- Hangs the rear end of a harvesting conveyor under a cross beam. Three conveyors side by side, so three a year.
- The beam is 88.9 mm wide and 152.4 mm high, with corners rounded by 13 mm, and must not be drilled.
- Two upright plates, 9.5 mm thick, hang from this part and run along the machine. Their inner faces lie 218 mm to either side of the conveyor's middle.
- Conveyors stand 533 mm apart, and each must be able to shift along the beam when the crop's rows differ.
- Load: 1.15 kN, acting 394 mm behind the beam's middle.
- Rain, mud and vibration.

Since the beam can't be drilled and the conveyor has to shift, I clamp a flat plate under it with two M12 U-bolts. Slackened, they slide along the beam.

The load hangs behind the beam and tilts the plate about the front edge of the beam's flat underside, 32 mm ahead of its middle. The two rear legs, 51 mm behind the middle, share 1.15 kN × 426 / 83 = 5.9 kN, about 3 kN a leg. I put them 190 mm from the middle, just inside the hanging plates. Over that short offset of 33 mm, 9.5 mm of S355 sees about 86 MPa.

The plate is 467 mm long: it reaches 6 mm past the hanging plates, which leaves room for a weld outside them, and 66 mm stays free to the next conveyor's clamp. At 150 mm wide it keeps 17 mm of steel outside each 13.5 mm hole. The laser cuts it complete.

The model, in CadQuery:

```python
"""Hanger clamp."""

import cadquery as cq

T10 = 9.53
RH152_H = 88.9
CLEAR = {5: 5.5, 6: 6.6, 8: 9, 10: 11, 12: 13.5, 16: 17.5, 18: 20}  # bolt holes; a hole of the bolt's own size is tapped
HANGER_U = 218
CLAMP_U = 190


def u_bolt_holes(u, beam, d):
    """(along the beam, across it) for two U-bolts."""
    return [(i * u, j * (beam + d + 1) / 2) for i in (-1, 1) for j in (-1, 1)]


t = T10
bores = [(b, a) for a, b in u_bolt_holes(CLAMP_U, RH152_H, 12)]
r = 8

result = (
    cq.Workplane("XY")
    .box(150, 2 * (HANGER_U + T10) + 12, t)
    .edges("|Z")
    .fillet(r)
    .faces(">Z")
    .workplane(origin=(0, 0, 0))
    .pushPoints(bores)
    .hole(CLEAR[12])
)
```
